A ramming robot carries a 0.6 kg battery pack on its floor. Straps hold the pack down; this part must keep it from moving sideways or lengthwise.

Datum: the pack's centre, on top of the floor sheet; x lengthwise, in mm.

- Pack: 117 x 88, from 3 to 26 high.
- Four rubber blocks, 16 wide, 10 high and 8 thick, are glued to this part and meet the pack's ends at y ±30, 15 high.
- Two straps, 20 wide and 1.2 thick, pass down the pack's sides at x ±23.4.
- The floor is 1.5 aluminium, can be drilled to suit and is open from below.
- Motors leave 157 free in x, circuit boards 110 in y. Leads cross 21.8 above the floor at the front end.
- Load: 300 N level, in any direction, 15 above the floor.
- It must not conduct.
- One a year.

Separate brackets would each lever on a thin floor when hit 15 mm up. A closed ring lies flat on it and spreads that tilt over more than 100 mm either way, so its screws work mainly in shear.

The ring is 20 mm high, just under the leads, and routed from ABS plate, which does not conduct. Its inside is 132.6 x 88.6 mm. That squeezes each rubber block by 0.2 mm and leaves 0.3 mm at each side of the pack.

Only the corners carry load. They are blocks 9 mm thick at the ends and 8 mm at the sides, each with a screw right behind its working face. Webs of 4.5 mm tie them together, clear the straps and fence the cells off from the boards.

Eight blind M4 holes, tapped 12 mm deep from below, take the screws. Two 3 mm pin holes place the ring before they go in.

CAD program (build123d, mm):

```python
"""Battery stop. A ring that lies flat on the base, so that a knock shears its screws and does not lever the floor.
The pack bears on the corner blocks, each face backed by a screw; the webs tie these together, clear the straps and fence the cells off from the boards."""

from build123d import *

M4, M4_CORE = 4, 3.3
TAP_DEPTH, DRILL_DEPTH = 12, 14.5  # blind M4 holes
DOWEL_D = 3
DOWEL_DEPTH = 8.5
CORNER_R = 2
ROUTER_R = 5.5
PAD_T = 8
CELL_D, CELL_ROWS, BATTERY_W = 23.4, 5, 88  # sub-C cells in shrink sleeve, two end to end in each row
BATTERY_L = CELL_D * CELL_ROWS
BUFFER_SQUEEZE = 0.2
BUFFER_Y = 30
STOP_H, STOP_T, STOP_SIDE_T, STOP_WEB, STOP_PLAY = 20, 9, 8, 4.5, 0.3  # a ring round the pack: height, corner blocks, webs between them
STOP_BLOCK_X, STOP_BLOCK_Y = 48, 22  # where the corner blocks begin
STOP_SIDE_X, STOP_DOWEL_Y = 53, 44
STOP_IN_X, STOP_IN_Y = BATTERY_L / 2 + PAD_T - BUFFER_SQUEEZE, BATTERY_W / 2 + STOP_PLAY
STOP_X, STOP_Y = STOP_IN_X + STOP_T / 2, STOP_IN_Y + STOP_SIDE_T / 2
ON_FLOOR = (Align.CENTER, Align.CENTER, Align.MIN)
SIDES = (-1, 1)  # right, left
STOP_SCREWS = [(i * x, side * y) for x, y in ((STOP_X, BUFFER_Y), (STOP_SIDE_X, STOP_Y)) for i in SIDES for side in SIDES]
STOP_DOWELS = [(i * STOP_X, STOP_DOWEL_Y) for i in SIDES]


def rounded_outline(corners):
    """A face through corners (x, y, radius); radius 0 leaves the corner sharp."""
    with BuildSketch(mode=Mode.PRIVATE) as outline:
        Polygon(*[corner[:2] for corner in corners], align=None)
        for x, y, radius in corners:
            if radius:
                fillet(outline.vertices().sort_by_distance((x, y, 0))[0], radius)
    return outline.sketch


def both_halves(half):
    """Corners of the left half, followed by their mirror images."""
    return [*half, *[(x, -y, *rest) for x, y, *rest in reversed(half)]]


out_x, out_y = STOP_IN_X + STOP_T, STOP_IN_Y + STOP_SIDE_T
web_x, web_y = out_x - STOP_WEB, out_y - STOP_WEB
quarter = [(web_x, STOP_BLOCK_Y - (web_x - STOP_IN_X), ROUTER_R), (STOP_IN_X, STOP_BLOCK_Y, 0), (STOP_IN_X, STOP_IN_Y, ROUTER_R),
           (STOP_BLOCK_X, STOP_IN_Y, 0), (STOP_BLOCK_X - (web_y - STOP_IN_Y), web_y, ROUTER_R)]
with BuildPart() as stop:
    with BuildSketch():
        RectangleRounded(2 * out_x, 2 * out_y, CORNER_R)
        add(rounded_outline(both_halves(quarter + [(-x, y, r) for x, y, r in reversed(quarter)])), mode=Mode.SUBTRACT)
    extrude(amount=STOP_H)
    with Locations(STOP_SCREWS):
        Cylinder(M4 / 2, TAP_DEPTH, align=ON_FLOOR, mode=Mode.SUBTRACT)
        Cylinder(M4_CORE / 2, DRILL_DEPTH, align=ON_FLOOR, mode=Mode.SUBTRACT)
    with Locations(STOP_DOWELS):
        Cylinder(DOWEL_D / 2, DOWEL_DEPTH, align=ON_FLOOR, mode=Mode.SUBTRACT)

result = stop.part
```
